- Softens the end of a robot's swing before a solid metal stop. There is one at each end of the swing, in mirrored places.
- What hits it: a 12 mm pin travelling on a 40 mm radius. Measured from the midline between the two ends, the pin first touches at 74° and meets metal at 50°.
- Blow: 1.4 J at full speed. The drive may still be pushing with 15 N m, or with its peak of 45 N m if the drive and its limit circuit fail together.
- The coupling behind the pin stands 50 N m.
- It sits in a stationary metal ring, whose seat can be cut to suit, between radii of 33 and 65 mm.
- A flange turns 3 mm above the ring's face; screw heads must stay under it and out of the pin's path.
- The pin hangs from that flange to 13 mm below the ring's face. Its tip runs in a recess 14 mm deep, whose end is the metal stop.
- Indoor air, room temperature.
- 120 a year.

The pin has 24° of travel at 40 mm radius, or 16.7 mm, in which to lose its energy. A long arc pressed end-on uses that travel better than a short block.

The section is 14 x 10 mm and the arc about 44 mm long. In 95 Shore A polyurethane, taking a modulus near 50 MPa, that gives 50 x 140 / 44 = 160 N/mm. A blow of 1.4 J then takes 4.2 mm and puts 27 N m on the pin. With 15 N m still driving, it takes 7.1 mm and 45 N m, just inside the coupling's limit. With the peak of 45 N m the same sum gives 15.2 mm and 97 N m, about twice what the coupling stands, so the coupling must be changed after such a blow. The modulus needs a test.

The nose is hollowed to the pin's radius, which spreads the contact. One M3 screw holds an ear beside the tail, outside the pin's path.

The buffer is milled from plate of its own thickness. Both faces are flat and the hole is plain, so turning it over makes the mirrored piece.

CAD program (build123d, mm):

```python
"""Stop buffer. Polyurethane, 95 Shore A; its tail and its outer face bear on the stop ring. Turned over, it serves the other end.

The swing turns about y. Angles count from +x toward +z, and the midline between the two ends is +z.
The pin stands at 270 in mid-swing and meets this buffer 106 degrees on, at 16, which is 74 from the midline.
"""

from math import acos, cos, radians, sin, tan
from typing import NamedTuple
from build123d import *

BUFFER_MEET = 106
BUFFER_INSIDE, BUFFER_OUTSIDE, BUFFER_T, BUFFER_NOSE, BUFFER_TAIL = 34, 48, 10, 22, 84  # radii, thickness and angles
EAR_W, EAR_R, EAR_ROOT = 9, 53.5, 3.5  # its screw stands beside the tail, outside the pin's path
STOP_R = 40
STOP_PIN_D = 12
Y = Vector(0, 1, 0)
CLEARANCE = {2: 2.4, 2.5: 2.9, 3: 3.4, 4: 4.5, 5: 5.5, 6: 6.6, 8: 9}
COUNTERBORE = {3: 6, 4: 7.5, 5: 9.5, 6: 11}
DRILL_ANGLE = 140


def front(y):
    """The plane at y, with x and z as its coordinates; it faces -y."""
    return Plane.XZ.offset(-y)


def polar(r, angle, centre=(0, 0)):
    return centre[0] + r * cos(radians(angle)), centre[1] + r * sin(radians(angle))


def at_y(y, spots):
    return [(x, y, z) for x, z in spots]


def rounded(corners):
    """A face through corners (u, v) or (u, v, radius)."""
    spots, ends, edges = [Vector(c[0], c[1]) for c in corners], [], []
    for k, (spot, corner) in enumerate(zip(spots, corners)):
        back, on = (spots[k - 1] - spot).normalized(), (spots[(k + 1) % len(spots)] - spot).normalized()
        r, half = corner[2] if len(corner) > 2 else 0, acos(back.dot(on)) / 2
        ends.append((spot + back * (r / tan(half)), spot + (back + on).normalized() * (r / sin(half) - r), spot + on * (r / tan(half))))
    for before, (start, middle, end) in zip(ends[-1:] + ends, ends):
        if (start - before[2]).length > 1e-6:
            edges.append(Edge.make_line(before[2], start))
        if (end - start).length > 1e-6:
            edges.append(Edge.make_three_point_arc(start, middle, end))
    face = Face(Wire(edges))
    return face if face.normal_at().Z > 0 else -face


def rectangle(u0, u1, v0, v1, r=0):
    return rounded([(u0, v0, r), (u1, v0, r), (u1, v1, r), (u0, v1, r)])


def sector(r0, r1, angles):
    first, last = angles
    arcs = [Edge.make_three_point_arc(*(polar(r, a) for a in (first, (first + last) / 2, last))) for r in (r0, r1)]
    face = Face(Wire(arcs + [Edge.make_line(polar(r0, a), polar(r1, a)) for a in angles]))
    return face if face.normal_at().Z > 0 else -face


class Holes(NamedTuple):
    """One row of a piece's hole table."""
    at: list
    along: Vector
    d: float
    depth: float
    through: bool
    tap: float = 0
    pitch: float = 0
    thread: float = 0
    reamed: float = 0  # how deep
    counterbore: tuple = (0, 0)
    countersink: float = 0


def clear(size, at, along, depth, sunk=0, countersunk=False):
    return Holes(at, along, CLEARANCE[size], depth, True, counterbore=(COUNTERBORE[size], sunk) if sunk else (0, 0), countersink=2.24 * size * countersunk)


def drill(*table):
    """Cuts the rows of a hole table from the piece that is being built."""
    for h in table:
        point = 0 if h.through else h.d / 2 / tan(radians(DRILL_ANGLE / 2))
        steps = [s for s in (h.counterbore, (h.tap, h.thread), (h.d + 0.2, h.reamed), (h.d, h.depth)) if s[0] and s[1]]
        side, top = [(0, 0)], 0
        for d, depth in steps:
            if depth > top:
                side, top = side + [(d / 2, top), (d / 2, depth)], depth
        if h.countersink:
            side[1:2] = [(h.countersink / 2, 0), (h.d / 2, (h.countersink - h.d) / 2)]
        tool = Solid.revolve(Face(Wire.make_polygon([(r, 0, z) for r, z in side + [(0, top + point)]])), 360, Axis.Z)
        add([tool.moved(Plane(spot, z_dir=h.along).location) for spot in h.at], mode=Mode.SUBTRACT)


STOP_ANGLE = 270
EAR = polar(EAR_W / 2, BUFFER_TAIL - 90, polar(EAR_R, BUFFER_TAIL))
BUFFER_HOLE = clear(3, at_y(BUFFER_T, [EAR]), -Y, BUFFER_T)


def eared_arc(inside, first, play=0):
    """A buffer's body from that angle to its tail, with its ear; with play, its seat."""
    wide = EAR_W + play
    with BuildSketch() as outline:
        add(sector(inside, BUFFER_OUTSIDE + play, (first, BUFFER_TAIL)))
        add(rectangle(STOP_R - wide / 2, EAR_R + EAR_W / 2 + play, -wide, 0, wide / 2).rotate(Axis.Z, BUFFER_TAIL))
        fillet(outline.vertices().sort_by_distance(polar(wide, BUFFER_TAIL - 90, polar(BUFFER_OUTSIDE, BUFFER_TAIL)))[0], EAR_ROOT - play)
    return outline.face()


def buffer_outline():
    """Its nose cradles the pin."""
    with BuildSketch() as outline:
        add(eared_arc(BUFFER_INSIDE, BUFFER_NOSE))
        with Locations(polar(STOP_R, STOP_ANGLE + BUFFER_MEET)):
            Circle(STOP_PIN_D / 2, mode=Mode.SUBTRACT)
    return outline.face()


with BuildPart() as piece:
    extrude(front(BUFFER_T) * buffer_outline(), amount=BUFFER_T, dir=-Y)
    drill(BUFFER_HOLE)

result = piece.part
```
